In a vacuum deposition chamber, a 1 mm steel sheet under the hot platen throws heat back up. Three of these parts hold that sheet off the water-cooled base.

Heights count from the base's upper face. The platen's underside is at 30 mm, and the sheet should lie near the middle of the gap. The base has three M4 threads, 12 mm deep, at 95 mm radius; the sheet has 4.5 mm holes above them. An M4 button-head screw, 25 mm long under its 7.6 mm head, goes down through sheet and part at each place. It is drilled through along its axis, so that air trapped in the thread and round the shank gets out.

The sheet weighs 0.5 kg. The platen runs at 350 °C and the base at 60 °C, and little heat should pass between sheet and base. The parts see vacuum, silane, ammonia and fluorine plasma. Each has a free space 20 mm across. 75 a year.

A plain sleeve is enough: 14 mm long, 10 mm outside, with a 4.5 mm bore for the M4 screw. It is turned from 304 bar, drilled and parted off in one set-up, then cleaned for vacuum.

At 14 mm the sheet has 14 mm below it and 15 mm above. The screw then reaches 25 − 15 = 10 mm into the base's 12 mm thread. A sleeve shorter than 12 mm would drive it past the end of that thread.

The 10 mm outside backs the sheet under the whole 7.6 mm screw head. Stainless steel stands the gases and conducts badly: 63 mm² × 0.015 W/mm·K / 14 mm gives 0.07 W for each kelvin between sheet and base. Aluminium of the same size would pass about eleven times as much.

The part in build123d (millimetres):

```python
"""Shield spacer."""

from build123d import *

CLEAR = {3: 3.4, 4: 4.5, 5: 5.5, 6: 6.6, 8: 9, 10: 11}
SHIELD_Z = 14


def turn(profile, mode=Mode.ADD, arc=360):
    """Revolves (radius, z) corners about z."""
    with BuildSketch(Plane.XZ.rotated((0, 0, -arc / 2 if arc < 360 else 0))) as section:
        Polygon(*profile, align=None)
    revolve(section.sketch, Axis.Z, arc, mode=mode)


def ring(outside, bore, z, mode=Mode.ADD):
    turn([(bore / 2, z[0]), (outside / 2, z[0]), (outside / 2, z[1]), (bore / 2, z[1])], mode)


with BuildPart() as spacer:
    ring(10, CLEAR[4], (0, SHIELD_Z))

result = spacer.part
```
